In a lathe's feed drives, each ball screw turns in a pair of thrust bearings. This part closes the housing and clamps their outer rings.

- Housing: bore 52 mm; flat face 84 mm across, with four M6 threads on a 67 mm circle.
- Bearings: the outer ring ends 3 mm inside that face and may be touched from 45 to 50 mm diameter. Seal and inner ring, further in, must stay free; the seal lies 0.3 mm below the outer ring's face.
- Through the middle turns a spacer of 32 mm diameter. A lock nut, 38 mm across, follows 19 mm from the bearing.
- The rings must be clamped without play, whatever the tolerances of bearing and housing.
- Thrust on the cap: 4 kN.
- Some coolant mist; the bearings are sealed.
- 600 a year.

A cap that seats on the housing might leave the bearings loose. This one has a spigot of 3.3 mm for a recess of 3 mm, so at nominal sizes it meets the rings first and its flange stays 0.3 mm off the housing. All of the screws' pull then goes into the bearings.

As drawn, though, the gap is too small for the worst case. Each of the two bearings may be 0.12 mm narrow, the housing, 33 mm from shoulder to face, 0.3 mm too deep and the spigot 0.1 mm short (ISO 2768-m): 0.64 mm in all. The flange would then seat first and leave the rings 0.34 mm of play. Before the cap is made, the spigot must grow to 3.7 mm and the flange shrink to 14.3 mm; the cap's whole length stays the same.

The spigot is 51.9 mm across, to enter the 52 mm bore. Its end is hollowed to 44 mm, 2 mm deep, and so touches the outer ring only; its inmost 0.5 mm passes over the seal, 0.3 mm clear. There the thrust gives 4,000 N / 373 mm² = 11 N/mm².

The flange is 82 mm across and 14.7 mm thick. Four M6 screws share the thrust, 1 kN or 50 N/mm² each. Their heads are sunk, with 8 mm of steel beneath. In all the cap reaches 18 mm from the bearing, 1 mm short of the turning lock nut. Its 33 mm bore leaves 0.5 mm round the spacer, a narrow gap against dirt.

Everything but the screw holes is round, so it is turned from C45, spigot and bore in one chucking.

The model, in OpenSCAD:

```openscad
// Bearing cap. The spigot's end, which clamps the outer rings, lies on z = 0; the flange stays clear of the housing.

$fn = 96;
eps = 0.01;

CLEAR = 6.6;         // M6
COUNTERBORE = 11;
THRUST_WIDTH = 15;   // the ball screws' support bearing: 60 degrees, sealed on both sides
HOUSING_FACE = -33;
CAP_D = 82;
CAP_THICK = 14.7;
CAP_CIRCLE = 67;
CAP_BORE = 33;
CAP_GAP = 0.3;
BUFFER_SPIGOT = 44;

CAP_SPIGOT = CAP_GAP - HOUSING_FACE - 2 * THRUST_WIDTH;
CAP_HEADS = CAP_SPIGOT + 8;
CAP_TOP = CAP_SPIGOT + CAP_THICK;

// Profiles of radius and z: up the outside, then down the inside.
CAP_OUTSIDE = [
    [25.45, 0],
    [25.95, 0.5],
    [25.95, CAP_SPIGOT],
    [CAP_D / 2, CAP_SPIGOT],
    [CAP_D / 2, CAP_TOP - 1],
    [CAP_D / 2 - 1, CAP_TOP]
];
CAP_INSIDE = [
    [CAP_BORE / 2, CAP_TOP],
    [CAP_BORE / 2, 2],
    [BUFFER_SPIGOT / 2, 2],
    [BUFFER_SPIGOT / 2, 0]
];

module circle_of(diameter, count, z = 0, start = 0) {
    for (k = [0 : count - 1])
        rotate([0, 0, start + 360 * k / count])
            translate([diameter / 2, 0, z])
                children();
}

// Clearance hole down -z from where the head bears, and counterbore above.
module screw_hole(grip, sunk) {
    translate([0, 0, -grip])
        cylinder(d = CLEAR, h = grip + eps);
    cylinder(d = COUNTERBORE, h = sunk);
}

difference() {
    rotate_extrude()
        polygon(concat(CAP_OUTSIDE, CAP_INSIDE));
    circle_of(CAP_CIRCLE, 4, CAP_HEADS, 45)
        screw_hole(CAP_THICK, CAP_THICK);
}
```
